When the latch of a disk tray lets go, its front lever should swing out by itself so that fingers can grip it. This spring does that.

- It sits round a 2.95 hinge pin, in a cradle of 2.9 radius, between lugs 12.6 apart.
- With the lever shut, one leg bears on the lever 9.0 in front of the pin's axis and the other on a fixed wall 4.3 behind it. Both bearing faces lie to the left, up to 16 from the axis.
- The lever opens by 60 degrees and should still be pushed at the end.
- At the lever's tip, 77 from the axis, the push should stay under 1 N, since the hand works against it when closing.
- One per tray, 200,000 a year.

A torsion spring fits straight onto the hinge pin. I wind it from 0.8 stainless 301 wire, with a mean diameter of 4.6. That leaves 3.8 inside, so the coil stays clear of the pin when it tightens.

About 11.4 turns at 0.9 pitch make a body 11.1 long, which goes between the lugs. So many turns keep the rate low: about 24 N·mm per radian. Wound up by 90 degrees with the lever shut, it gives 37 N·mm, or 0.5 N at the tip. At 60 degrees open, 12 N·mm remain. The program draws the spring in place with the lever shut. It must be made with the lever's leg 90 degrees further towards open, which takes a quarter turn out of the coil; made as drawn, it would not push the lever at all.

Bending stress when shut is 32 × 37 / (π × 0.8³) = 736 MPa, moderate for hard spring wire. The two legs are straight, about 14 and 13 long, and need no end hooks because both simply press on flat faces.

CAD program (CadQuery, mm):

```python
"""Lever spring, as it sits with the lever shut: wound up by 90 degrees, not in its free shape. The pin's axis is z, and the front is -y."""

from math import cos, radians, sin
import cadquery as cq

FACE = -19.8
BAY_Y = -10.5
PIVOT = (47.2, -14.8)
OVERTRAVEL = 0.5
LEVER_BACK = FACE - OVERTRAVEL
HOLLOW_DEEP = 3.5
WIRE = 0.8
COIL_R = 2.3
COIL_PITCH = 0.9
COIL_TURNS = 11
LEG_ANGLES = (28, 7)  # to the lever and to the bezel
WRAP = 360 * COIL_TURNS + 180 - sum(LEG_ANGLES)
LEGS = [(gap - (COIL_R + WIRE / 2) * cos(radians(angle))) / sin(radians(angle))
        for gap, angle in zip((PIVOT[1] - LEVER_BACK + HOLLOW_DEEP, BAY_Y - PIVOT[1]), LEG_ANGLES)]


def lever_spring_path():
    """The lever's leg, the coil round z, and the bezel's leg."""
    height = COIL_PITCH * WRAP / 360
    helix = cq.Wire.makeHelix(COIL_PITCH, height, COIL_R, center=cq.Vector(0, 0, -height / 2))
    coil = helix.rotate(cq.Vector(0, 0, 0), cq.Vector(0, 0, 1), LEG_ANGLES[0] - 90).Edges()[0]
    a, b = (radians(angle) for angle in LEG_ANGLES)
    first = cq.Vector(cos(a), sin(a), 0) * LEGS[0]
    last = cq.Vector(-cos(b), sin(b), 0) * LEGS[1]
    start, end = coil.startPoint(), coil.endPoint()
    return [cq.Edge.makeLine(start - first, start), coil, cq.Edge.makeLine(end, end + last)]


path = lever_spring_path()
spring = (
    cq.Workplane(cq.Plane(origin=path[0].startPoint(), normal=path[0].tangentAt(0)))
    .circle(WIRE / 2)
    .sweep(cq.Wire.assembleEdges(path), transition="transformed")
)

result = spring
```
